An omni wheel for a toy robot holds its rollers between an ABS hub centre and a plate on each face; this is the plate. Take the wheel's axis and the joint plane as datum. The centre has four 1.9 mm holes 13.2 mm out, a quarter turn apart, and round each of those directions half a lobe of 4.6 mm radius centred 19.2 mm out. Midway between them lie four rollers, 12 mm thick and 18 mm long, on tangential axes 18.5 mm out in the joint plane. Their 2.6 mm trunnions are 22 mm long over the ends. The rollers touch the floor at 24.5 mm radius. A 3 mm axle passes through the inner plate, and a punch must press on the hub centre through the outer one. In a fall one roller may take 120 N toward the axis. The plates must stay on for good. 800,000 a year.

The trunnions lie in the joint plane, so this plate carries half of each seat: a groove 2.8 mm across and 22.3 mm long. A roller's 120 N acts along that plane and is shared by two trunnions and two halves, 30 N for each half seat, but it also tries to wedge the plates apart. A weld resists that without screws, so the plate is ABS like the centre.

Energy directors 0.35 mm high run along both rims of each lobe, next to the seats. Four 1.8 mm pegs locate the plate first. The windows leave 0.3 mm at each end of a roller, twice the trunnions' play, so the tyres do not rub.

The plate is 1.2 mm thick, stiffened by two ribs on each spoke and a raised cap. The lobes are hollowed to about the same wall over their top and outside to limit sinks, but beside the windows, where they hold the trunnions, they stay 2.8 mm thick, and sinks may show there. They end at 23.8 mm radius, 0.7 mm clear of the floor. A 4 mm hole passes axle or punch, so one moulding fits both faces.

The part in CadQuery (millimetres):

```python
"""Hub side."""

from math import radians, sqrt, tan
import cadquery as cq

WALL = 1.3
SHELL = 1.2  # the plate, and the lobes' outer wall
DRAFT = 1
DIRECTOR_W, DIRECTOR_H = 0.5, 0.35  # the ridge that melts in an ultrasonic weld, drawn as moulded
WHEEL_R = 24.5
ROLLERS = 4
ROLLER_AT, ROLLER_L = 18.5, 18
ROLLER_PLAY = 0.3
TRUNNION_D, SPINDLE_L, TRUNNION_PLAY = 2.6, 22, 0.2  # the trunnions run in the hub, and their ends take the thrust
LOBE_AT, LOBE_R = 19.2, 4.6
TREAD_D, TREAD_DEPTH, TREAD_PITCH = 1.8, 0.45, 8
SPOKE_H = 2.6
CAP_D = 14
CAP_H = 3.2
CAP_HOLE = 4
HUB_PEG_AT, HUB_PEG_D = 13.2, 1.8


def slope(angle):
    return tan(radians(angle))


def turned(*corners, arc=360):
    """A solid of revolution about z through corners (radius, z)."""
    return cq.Workplane("XZ").polyline(corners).close().revolve(arc, (0, 0, 0), (0, 1, 0))


def boss(d, tip, root, draft):
    """A boss or core pin: d across at its tip, thicker toward its root."""
    return turned((0, tip), (d / 2, tip), (d / 2 + abs(root - tip) * slope(draft), root), (0, root))


def spin(body, angle):
    return body.rotate((0, 0, 0), (0, 0, 1), angle)


def around(body):
    """A copy of the body for each roller, about z."""
    turns = [cq.Location((0, 0, 0), (0, 0, 1), ROLLER_PITCH * k) for k in range(ROLLERS)]
    return cq.Workplane("XY").newObject([body.val().moved(turn) for turn in turns])


ROLLER_PITCH = 360 / ROLLERS
WINDOW_HALF = ROLLER_L / 2 + ROLLER_PLAY
ROLLER_END_R = sqrt(WHEEL_R**2 - (ROLLER_L / 2) ** 2) - ROLLER_AT


def roller_window():
    inner, ends = 2 * ROLLER_AT - WHEEL_R - 0.6, ROLLER_AT - ROLLER_END_R - 0.6
    window = (
        cq.Workplane("XY")
        .moveTo(ends, WINDOW_HALF)
        .threePointArc((inner, 0), (ends, -WINDOW_HALF))
        .lineTo(30, -WINDOW_HALF)
        .lineTo(30, WINDOW_HALF)
        .close()
        .offset2D(6 * slope(DRAFT), "intersection")
        .extrude(6.5, taper=DRAFT)
        .mirror("XY")
        .translate((0, 0, 6))
    )
    return spin(window, ROLLER_PITCH / 2)


def lobe_cuts():
    """What each lobe loses: the rollers' window, the trunnions' half seats, its hollow and the tread grooves."""
    seat = (
        cq.Workplane("XZ", origin=(ROLLER_AT, 0, 0))
        .circle((TRUNNION_D + TRUNNION_PLAY) / 2)
        .extrude((SPINDLE_L + 1.5 * TRUNNION_PLAY) / 2, both=True)
    )
    apex = (SPINDLE_L / 2 + 1.1) * sqrt(2)
    torus = cq.Workplane(obj=cq.Solid.makeTorus(LOBE_AT, LOBE_R - SHELL))
    hollow = (
        cq.Workplane("XY", origin=(0, 0, -0.5))
        .polyline([(apex, 0), (apex + 8, -8), (apex + 8, 8)])
        .close()
        .extrude(5.5, taper=2)
        .intersect(spin(torus, 180))
    )
    groove = boss(TREAD_D, -0.5, 5, 2).translate((LOBE_AT + LOBE_R + TREAD_D / 2 - TREAD_DEPTH, 0, 0))
    grooves = [spin(groove, TREAD_PITCH * (k - 1.5)) for k in range(4)]
    return [roller_window(), spin(seat, ROLLER_PITCH / 2), hollow, *grooves]


def lobes():
    """Half of the four lobes between a row's rollers, flat side down."""
    ring = (
        cq.Workplane("XZ")
        .moveTo(LOBE_AT + LOBE_R, 0)
        .threePointArc((LOBE_AT, LOBE_R), (LOBE_AT - LOBE_R, 0))
        .close()
        .revolve(360, (0, 0, 0), (0, 1, 0))
    )
    ring = spin(ring, ROLLER_PITCH / 2)
    for cut in lobe_cuts():
        ring = ring.cut(around(cut))
    return ring


def director_arc(r, arc):
    """An energy director under z = 0, on an arc about +x."""
    return spin(turned((r - DIRECTOR_W / 2, 0), (r + DIRECTOR_W / 2, 0), (r, -DIRECTOR_H), arc=arc), -arc / 2)


plate = cq.Workplane("XY").circle(LOBE_AT - LOBE_R + 0.8).extrude(SHELL)
plate = plate.union(boss(CAP_D, CAP_H, SHELL, 8))

more = (SPOKE_H - SHELL) * slope(5)
rib = (
    cq.Workplane("XY", origin=(0, 0, SHELL))
    .center(10.2 / 2, 0)
    .rect(10.2 + 2 * more, 1 + 2 * more)
    .extrude(SPOKE_H - SHELL, taper=5)
)
for side in (1, -1):  # two ribs along each spoke
    plate = plate.union(around(spin(rib, -side * 11).translate((6, side * 3.2, 0))))
plate = plate.cut(around(roller_window()))
plate = plate.union(lobes())

plate = plate.cut(boss(CAP_D - 2 * WALL, CAP_H - WALL - 0.3, 0, 3))
plate = plate.cut(boss(CAP_D - 3, CAP_H - 0.4, CAP_H, 30))
plate = plate.union(boss(CAP_HOLE + 2.4, CAP_H, CAP_H - 0.5, 20))
plate = plate.cut(cq.Workplane("XY").circle(CAP_HOLE / 2).extrude(CAP_H))

peg = turned((0, 0), (HUB_PEG_D / 2, 0), (HUB_PEG_D / 2, -1.7), (HUB_PEG_D / 2 - 0.3, -2), (0, -2))
plate = plate.union(around(peg.translate((HUB_PEG_AT, 0, 0))))

# the welds lie on both rims of each lobe
plate = plate.union(around(director_arc(LOBE_AT + LOBE_R - 0.8, 22)))
plate = plate.union(around(director_arc(LOBE_AT - LOBE_R + 1, 12)))

result = plate
```
